Each arm of a spraying drone is a hollow tube, and its inner end opens into the electronics bay. Mist that gets into the arm must not creep along it to the circuit boards. Design the stopper.

The bore is round, 20 mm, smooth, and open for well over 10 mm of depth. Three leads pass along it: two power leads of 3.6 mm, which come from a connector with poles 7.2 mm apart, and one signal lead of 2 mm. They come with plugs on both ends: the smallest are 5.5 mm across on the power leads and 6 mm on the signal lead. The leads may shift a little when the arm is folded, and they vibrate with the rotor. Nothing presses on the stopper except slight differences in air pressure. It should go in and come out by hand. We build 300 drones with four arms, so 1200 a year.

The stopper must seal a bore and three moving leads with almost no force, so I make it of soft closed-cell foam, such as EPDM; open cells would soak up the mist and pass it on. A steel-rule die cuts the disc from sheet, and a hollow drill makes the lead holes. A moulded rubber plug would need a tool and would grip the leads harder.

The disc is 21 mm across for the 20 mm bore. That half millimetre a side holds it in place and also closes the foam round the leads, so their holes can be the leads' own size: 3.6, 3.6 and 2 mm. At 10 mm thick it stays square in the bore and gives each lead a long seal.

The power leads are 8 mm apart, close to their connector's pitch, and the signal lead sits on the opposite side. This leaves at least 3.5 mm of foam between any hole and the rim, for the faces of a slit to seal on, and at least 4.4 mm between the holes, so it doesn't tear.

If the holes were closed all round, the leads couldn't be put in with their plugs on: the signal lead's 6 mm plug would tear its 2 mm hole. So each hole has a straight slit to the nearest rim, through the full 10 mm of thickness: 3.5 mm long at the signal lead and 4.2 mm at the power leads. The leads are laid in from the side, and the bore squeezes the slits shut. Three more rules in the die cut the slits, each from the middle of its hole outward, so that the drilled hole always meets its slit. A rule takes no foam away; the model shows the slits 0.1 mm wide only so that they can be seen.

The model, in build123d:

```python
"""Root bung."""

from functools import cache
from build123d import *

BUNG_T = 10
ROOT_BORE = 20
UP = (Align.CENTER, Align.CENTER, Align.MIN)
Z = Vector(0, 0, 1)


def facing(at, along):
    return Plane(at, z_dir=along).location


def drilled(at, along, d, depth, **more):
    return dict(at=tuple(at), along=tuple(along), d=d, depth=depth, **more)


def drill(holes):
    """Holes with their drill points, threads and countersinks."""
    for h in holes:
        with Locations(facing(h["at"], h["along"])):
            Cylinder(h.get("ream", h["d"]) / 2, h["depth"], align=UP, mode=Mode.SUBTRACT)
            with Locations((0, 0, h["depth"])):
                Cone(h["d"] / 2, 0, 0.3 * h["d"], align=UP, mode=Mode.SUBTRACT)
            if "tap" in h:
                Cylinder(h["tap"] / 2, h["tap_depth"], align=UP, mode=Mode.SUBTRACT)
            if "countersink" in h:
                Cone(h["countersink"] / 2, 0, h["countersink"] / 2, align=UP, mode=Mode.SUBTRACT)


ARM_LEADS = ((3.6, 2, -1), (3.6, -2, -1), (2, 0, 3))  # plus, minus and signal: diameter, y and z
BUNG_SPREAD = 2
BUNG_HOLES = [drilled((-BUNG_SPREAD * z, BUNG_SPREAD * y, BUNG_T), -Z, d, BUNG_T + 1) for d, y, z in ARM_LEADS]
BUNG_SLIT = 0.1  # a knife cut, drawn with a little width


@cache
def make_root_bung():  # foam, which shuts the arm's bore round its leads
    with BuildPart() as bung:
        Cylinder(ROOT_BORE / 2 + 0.5, BUNG_T, align=UP)
        drill(BUNG_HOLES)
        for hole in BUNG_HOLES:  # slit out to the rim, so that leads with their plugs on are laid in from the side
            x, y, _ = hole["at"]
            with Locations(Plane((x, y, 0), x_dir=(x, y, 0), z_dir=Z).location):
                Box(ROOT_BORE, BUNG_SLIT, BUNG_T, align=(Align.MIN, Align.CENTER, Align.MIN), mode=Mode.SUBTRACT)
    return bung.part


result = make_root_bung()
```
